A low cart with a welded steel chassis needs its nose closed. Heights are from the ground, widths from the cart's centre line.

- The floor plate lies from 50 to 70 mm. It is 928 mm wide, with front corners of 34 mm radius.
- The side plates are 6 mm thick, with outer faces 940 mm apart. Above 170 mm height they end 60 mm behind the nose's outer face; below that the wheel arches are open.
- The deck's underside is at 242 mm.
- Two upright walls, 10 mm thick, meet the nose from behind at 360 mm each side.
- A step 630 mm wide is welded on in front, between 70 and 112 mm. A person may stand on it (1 kN).
- Two 5 mm leads pass out under the step, 200 mm to the right as seen from the front, at 88 mm. They must not chafe.
- Shop floor with knocks and spatter. 40 a year.

The nose has to join two sides, a floor and a deck without leaving an open corner. I make it from one strip of S235, laser-cut and bent at both ends, so there is no weld on the corners that get knocked.

The sheet is 6 mm like the sides, so the butt joints come flush. The inside bend radius is 34 mm and follows the floor's corners. Each leg reaches 60 mm back from the outer face; the bend's 40 mm outside radius leaves 20 mm of flat to line up with the side plate. The strip is 192 mm high, from the floor's underside to the deck.

The leads get one 22 mm hole at 88 mm height, behind the step's rim, and a rubber bush lines it. All other joints are plain welds, so the plate needs no further holes. It is painted after the chassis is welded.

CAD program (CadQuery, mm):

```python
"""Front plate."""

import cadquery as cq

SMALL_BUSH = (22, 10)
CART_L, CART_W, SKIRT, CORNER = 1900, 940, 50, 40
SIDE_T = 6
DECK_T = 8
SLOPE_FOOT = -890
NOSE = 250
BUMPER_LEAD = (200, 88)

WRAP = -SLOPE_FOOT
top = NOSE - DECK_T
length = CART_L / 2 - WRAP
height = top - SKIRT

inside = (
    cq.Workplane("XY", origin=(WRAP, 0, SKIRT))
    .box(length - SIDE_T, CART_W - 2 * SIDE_T, height, centered=(False, True, False))
    .edges("|Z and >X")
    .fillet(CORNER - SIDE_T)
)

end = (
    cq.Workplane("XY", origin=(WRAP, 0, SKIRT))
    .box(length, CART_W, height, centered=(False, True, False))
    .edges("|Z and >X")
    .fillet(CORNER)
    .cut(inside)
)

end = (
    end.copyWorkplane(cq.Workplane("YZ", origin=(CART_L / 2, 0, 0)))
    .pushPoints([BUMPER_LEAD])
    .circle(SMALL_BUSH[0] / 2)
    .cutBlind(-SIDE_T)
)

result = end
```
